We need the half-bumper behind a driverless truck's rubber contact edge, 400 a year, two per truck.

Datum: the truck's centreline, and the upright plane that the edge's rail is screwed to. The edge is 40 mm high. Its rail runs from 42 to 317 mm out and takes M5 screws at 75 and 275 mm, at mid-height. At 42 mm out, the bar's end is welded to an 8 mm scanner plate, flush underneath.

Outboard it is welded inside the body's skirt, 4 mm steel sheet. The skirt's outer face starts 115 mm ahead of the plane and 400 mm out, and runs inward toward the rear at 33° to the truck's length. The sheet stops 104 mm along that slope. On one side only, an earthing strap needs an M5 thread on top, 19 mm ahead of the plane and 52 mm out.

Design for a 1 kN push on the middle of the bumper.

A solid bar cut from 40 mm plate matches the edge's height and needs no bending. Plasma cutting gives the whole outline in S235, including the slanted end.

The straight part is 33 mm deep. With 1 kN on the middle of the bumper, 500 N acts about 300 mm from the skirt weld, so 150 N m / 7,260 mm³ gives 21 MPa in the bar at its inner end. That depth also holds the edge's M5 threads, 13 mm deep. The joint to the scanner plate is the weaker spot, as it is only 8 mm high: 150 N m / 1,452 mm³ gives 103 MPa. S235 bears that, but the weld must go right through the plate's 8 mm, along all 33 mm.

The outer end turns along the skirt and lies against the sheet's inside for about 50 mm, for the weld. It then steps out by the sheet's 4 mm, so that bar and skirt carry on in one face.

The edge's threads lie at mid-height. Turned over, the same bar therefore fits the other side, and the strap's thread comes out on top on one side and underneath on the other.

The model, in FreeCAD:

```python
"""Bumper bar. The far half of the bumper, at +y; turned over, it is the near half, at -y.

x runs to the rear, with the plane of the edge's rail at x = 545; y = 0 is the truck's centreline, and z = 0 the bar's mid-height.
"""

import math
import FreeCAD as App
import Part
from FreeCAD import Vector

BODY_Y = 400
BODY_BACK = 540
CREASE_X = 430
FACET_ANGLE = 33
CORNER_R = 50
SKIRT_T = 4
BUMPER_H = 40
BUMPER_FRONT = 512
BUMPER_BACK = 545
EDGE_SCREW_Y = (75, 275)
STRAP_AT = (526, -52)
SEAT_W = 84
PITCH = {3: 0.5, 4: 0.7, 5: 0.8, 6: 1, 8: 1.25, 10: 1.5, 12: 1.75, 16: 2, 20: 2.5}  # ISO 261 coarse
UP = Vector(0, 0, 1)
FRONT = Vector(-1, 0, 0)
FACET = math.radians(FACET_ANGLE)
CORNER_LEG = CORNER_R * math.tan(math.pi / 4 - FACET / 2)
FACET_END = (BODY_BACK - CREASE_X) / math.cos(FACET) - CORNER_LEG


def facet_y(x):
    return BODY_Y - (x - CREASE_X) * math.tan(FACET)


def hole(shape, d, start, way, depth):
    return shape.cut(Part.makeCylinder(d / 2, depth, start, way))


def blind(shape, d, start, way, depth):
    """A drilled hole that ends in the drill's point."""
    shape = hole(shape, d, start, way, depth)
    return shape.cut(Part.makeCone(d / 2, 0, 0.3 * d, start + way * depth, way))


def tapped(shape, d, start, way, depth):
    """A blind thread, drilled three pitches deeper."""
    shape = hole(shape, d, start, way, depth)
    return blind(shape, round(d - PITCH[d] + 0.01, 1), start, way, depth + 3 * PITCH[d])


def flat(along, depth):
    return (CREASE_X + along * math.cos(FACET) - depth * math.sin(FACET),
            BODY_Y - along * math.sin(FACET) - depth * math.cos(FACET))


end = FACET_END + 0.5
corners = [
    (BUMPER_FRONT, SEAT_W / 2),
    (BUMPER_FRONT, 270),
    flat(55, 28),
    flat(55, SKIRT_T),
    flat(end, SKIRT_T),
    flat(end, 0),
    (BUMPER_BACK, facet_y(BUMPER_BACK)),
    (BUMPER_BACK, SEAT_W / 2),
]
points = [Vector(x, y, -BUMPER_H / 2) for x, y in corners]
bar = Part.Face(Part.makePolygon(points + points[:1])).extrude(Vector(0, 0, BUMPER_H))
bend = Vector(BUMPER_FRONT, 270, 0)
bar = bar.makeFillet(20, [e for e in bar.Edges if e.CenterOfMass.distanceToPoint(bend) < 0.01])

for y in EDGE_SCREW_Y:
    bar = tapped(bar, 5, Vector(BUMPER_BACK, y, 0), FRONT, 13)
bar = tapped(bar, 5, Vector(STRAP_AT[0], -STRAP_AT[1], -BUMPER_H / 2), UP, 11)  # for the earthing strap, on the near half's top

result = bar
Part.show(result)
```
